At each corner of a transfer cart, a warning lamp and a stop button sit in a recessed pocket, so that they aren't knocked off. We need the front frame that carries this pocket and closes the gap round it. The pocket is a steel box, 78 x 164 mm inside and 82 x 168 outside, joined to the back of the frame. It goes through an opening of 92 x 178 in the corner's cover, whose flat face is 165 mm wide. M6 nuts sit behind the cover at ±55 mm across and ±96 up from the opening's centre. People will hit the button with the palm of the hand. Dust and an occasional splash reach the corner. Make it for 160 a year.

This is a flat frame, laser-cut from 2 mm DC01 sheet, which welds easily to the steel pocket. Its window is 78 x 164 mm, the same as the pocket's inside. The pocket's walls therefore end behind the sheet, where they are welded, and a hand meets one clean edge. The laser leaves the front edges of window and outline sharp enough to cut a palm that strikes the button. They are therefore rounded by 0.5 mm before the frame is welded. The window's corners have a radius of 1 mm, so that the rounding runs on through them.

The outline of 130 x 226 mm laps the cover's opening by 19 mm at the sides and 24 mm at top and bottom. That hides the 5 mm gap round the pocket, and a blow on the button is passed to the cover along the whole rim. It also stays on the flat part of the corner. Four 6.6 mm holes take the M6 screws, with their centres 10 mm from the side edges. The outer corners are rounded to 8 mm, so they don't catch clothing. Bare DC01 would rust in the splashes, so the frame is painted together with its pocket after welding.

The model, in CadQuery:

```python
"""Lamp plate."""

import cadquery as cq

SKIN = 2
LAMP_PLATE = (130, 226)
LAMP_WINDOW = (78, 164)
LAMP_SCREWS = [(x, y) for x in (-55, 55) for y in (-96, 96)]
WINDOW_CORNER, EDGE_ROUND = 1, 0.5  # a palm strikes the front edges
CLEAR = {3: 3.4, 4: 4.5, 5: 5.5, 6: 6.6, 8: 9, 10: 11, 12: 13.5, 16: 17.5}


window = (
    cq.Workplane("XY")
    .rect(*LAMP_WINDOW)
    .extrude(SKIN)
    .edges("|Z")
    .fillet(WINDOW_CORNER)
)

plate = (
    cq.Workplane("XY")
    .rect(*LAMP_PLATE)
    .extrude(SKIN)
    .edges("|Z")
    .fillet(8)
    .cut(window)
    .faces(">Z")
    .edges()
    .fillet(EDGE_ROUND)  # window and outline; screw heads cover the holes
    .faces(">Z")
    .workplane(origin=(0, 0, SKIN))
    .pushPoints(LAMP_SCREWS)
    .hole(CLEAR[6])
)

result = plate
```
